This part joins a cart's swivelling drive to the two upright rods on which it slides. Datum: the swivel axis, x along the line of the rods.

- A bearing holder, 66 mm across, passes through at the centre. Its flange lies below, with four M6 threads on a 79 mm circle at 45°.
- Two bush housings, 36 mm across, pass through at x ±90. Their 64 mm flanges lie on top, each with four M4 screws on a 55 mm circle at 45°. The rods must be free to line the housings up before these are tightened.
- On top: M6 stop screws at (17, ±50) and M4 pillars at (48, ±32).
- Two cams lift it from below, sliding between x -43 and -62, at y ±56.5 to ±66.5.
- The wheels pull with up to 240 N, 214 mm below the underside.

40 a year.

The wheels' pull tilts the plate with 240 x 219 = 52,600 N mm, half to each rod. The narrowest section in that path runs beside the centre hole and through the stop screws' threads: 64 mm in all. At 10 mm thick that gives 26,300/1,070 = 25 MPa, low for 6061-T6, and 10 mm also leaves good threads for the stops and pillars.

The outline follows its neighbours. The plate is 134 mm wide, so both cams bear fully, and its sides stay straight past x = -62. It is 248 mm long, which supports the whole of each 64 mm flange. The corners carry nothing and are cut off.

The housings' holes are 37 mm, 0.5 mm clear all round, so the 36 mm housings can shift as far as their loose screws allow until the rods have lined them up. The centre hole clears the bearing holder by 0.25 mm all round. Outline and holes are milled from plate, and all threads run through.

The part in CadQuery (millimetres):

```python
"""Swivel plate."""

import math
import cadquery as cq

CLEAR = {3: 3.4, 4: 4.5, 5: 5.5, 6: 6.6, 8: 9, 10: 10.5}  # clearance holes, by thread
HOLDER_D = 66
HOLDER_PCD = 79
PLATE_L = 248
PLATE_W = 134
PLATE_T = 10
PLATE_ENDS = 44
PLATE_SIDES = 144
ROD_X = 90
HOUSING_D = 36
HOUSING_PCD = 55
ARM_W = 16
STOP_D = 18
STOP_Y = 50
STOP_X = (ARM_W + STOP_D) / 2
POT_POSTS = (48, 32)
SIDES = (1, -1)  # left, right


def ring_of(pcd, count, start=45):
    return [(pcd / 2 * math.cos(a), pcd / 2 * math.sin(a)) for a in (math.radians(start + 360 * k / count) for k in range(count))]


ROD_PLACES = [(s * ROD_X, 0) for s in SIDES]
STOPS = [(STOP_X, s * STOP_Y) for s in SIDES]
POT_POST_AT = [(POT_POSTS[0], s * POT_POSTS[1]) for s in SIDES]
HOUSING_SCREWS = [(x + u, y + v) for x, y in ROD_PLACES for u, v in ring_of(HOUSING_PCD, 4)]

plate = (
    cq.Workplane("XY")
    .polyline([(x * i, y * j) for i, j, way in ((1, 1, 1), (-1, 1, -1), (-1, -1, 1), (1, -1, -1)) for x, y in ((PLATE_L / 2, PLATE_ENDS / 2), (PLATE_SIDES / 2, PLATE_W / 2))[::way]])
    .close()
    .extrude(PLATE_T)
    .edges("|Z")
    .fillet(10)
    .faces(">Z")
    .workplane(origin=(0, 0, 0))
    .hole(HOLDER_D + 2 * 0.25)
    .pushPoints(ROD_PLACES)  # the housings float here until the rods have lined them up
    .hole(HOUSING_D + 2 * 0.5)
    .pushPoints(ring_of(HOLDER_PCD, 4))
    .hole(CLEAR[6])
    .pushPoints(STOPS)
    .hole(6)  # M6
    .pushPoints(POT_POST_AT + HOUSING_SCREWS)
    .hole(4)  # M4
)

result = plate
```
